The fixed half of a relief valve screws into the neck of an oil-filled tank and must let oil or gas out at 0.2 bar; 600 are needed a year. Taking the neck's rim as zero, the neck has an M33 x 1.5 thread below a mouth of 36.2 mm that is 3 mm deep, and a 42 x 36 mm gasket on the rim is to be squeezed to 2 mm. A rubber-faced disc, 34 mm across, closes on the seat at 20 mm; it hangs on a 6 mm stem that needs a guide, and a 9 mm spring round the stem, giving 10.6 N, pushes up against nothing but this part, from 2 mm downward. A rain hood with an M52 x 1.5 inside thread screws on from above until its ribs meet a shoulder at 18 mm, and the discharge must leave downward past that thread.

Opening force and pressure settle the seat: 10.6 N / 0.02 N/mm² = 530 mm², which is a 26 mm bore. The seat is a lip only 0.3 mm wide, so the small spring force still presses it into the rubber at over 0.4 MPa while the tank is without pressure.

A web 10 mm thick crosses the bore. It guides the stem in a 6.2 mm hole and takes the spring on its underside. Six 6 mm holes round it pass the oil, 170 mm² in all, and stay clear of the spring.

Below, a 36 mm collar centres the gasket and lands in the neck's mouth, which fixes the squeeze. The 52 mm flange has flats at 50 for a spanner. Above it the hood's thread is cut away by two flats 42 mm apart, and the discharge leaves there.

Brass turns cleanly to a sharp lip and doesn't rust outdoors. Seat, guide and hood thread are cut in one chucking, so the disc meets the lip squarely.

CAD program (OpenSCAD, mm):

```openscad
// Valve body.

$fn = 96;

seal_fitted = 2;
neck_thread = 33;
neck_pitch = 1.5;
neck_thread_length = 16;
neck_mouth_depth = 3;
neck_collar_d = 36;
oil_way_r = 9.5;
valve_ways = 6;
valve_way_d = 6;
guide_play = 0.2;
valve_flange_d = 52;
valve_flats = 50;
valve_flange_top = 8;
valve_web_top = 12;
valve_seat_z = 20;
valve_bore = 26;
valve_lip = 0.3;
valve_shoulder_z = 18;
vent_flats = 42;
hood_thread = 52;
valve_stem_d = 6;
eps = 0.01;

flange = valve_flange_d / 2;

function relief_width(pitch) = round(4 * pitch) / 2;

function reversed(points) = [for (i = [len(points) - 1 : -1 : 0]) points[i]];

// Corners [r, z] of a thread from its chamfered tip to the relief at its shoulder.
function outside_thread(d, pitch, tip, shoulder) =
    let (
        depth = round(7.5 * pitch) / 10,
        way = sign(shoulder - tip),
        relief = shoulder - way * relief_width(pitch)
    )
    [
        [d / 2 - depth, tip],
        [d / 2, tip + way * depth],
        [d / 2, relief],
        [d / 2 - depth, relief],
        [d / 2 - depth, shoulder]
    ];

// Corners [r, z] of a fitting's thread and its collar, which centres the gasket
// and lands in the neck's mouth once that is squeezed by a fifth
function neck_spigot() = concat(
    outside_thread(neck_thread, neck_pitch, -neck_thread_length, -neck_mouth_depth),
    [[neck_collar_d / 2, -neck_mouth_depth], [neck_collar_d / 2, seal_fitted]]
);

// A hole along z through the web.
module web_hole(d) {
    translate([0, 0, seal_fitted - eps])
        cylinder(d = d, h = valve_web_top - seal_fitted + 2 * eps);
}

// The seat is a narrow lip, which the spring presses into the poppet's rubber.
module valve_turning() {
    low = -neck_thread_length;
    bore = valve_bore / 2;
    difference() {
        rotate_extrude()
            polygon(concat(
                [[0, seal_fitted], [bore, seal_fitted], [bore, low]],
                neck_spigot(),
                [[flange, seal_fitted], [flange, valve_flange_top]],
                reversed(outside_thread(hood_thread, neck_pitch, valve_shoulder_z, valve_flange_top)),
                [
                    [bore + valve_lip + valve_seat_z - valve_shoulder_z, valve_shoulder_z],
                    [bore + valve_lip, valve_seat_z],
                    [bore, valve_seat_z],
                    [bore, valve_web_top],
                    [0, valve_web_top]
                ]
            ));
        web_hole(valve_stem_d + guide_play);
    }
}

// Two flats, from z upwards.
module flats(across, z) {
    for (side = [0, 1])
        mirror([side, 0, 0])
            translate([across / 2, -flange - eps, z])
                cube([flange, valve_flange_d + 2 * eps, valve_seat_z]);
}

difference() {
    valve_turning();
    for (i = [0 : valve_ways - 1])
        rotate([0, 0, i * 360 / valve_ways])
            translate([oil_way_r, 0, 0])
                web_hole(valve_way_d);
    flats(valve_flats, seal_fitted - eps);  // for the spanner
    flats(vent_flats, valve_flange_top);  // for the way out of the hood
}
```
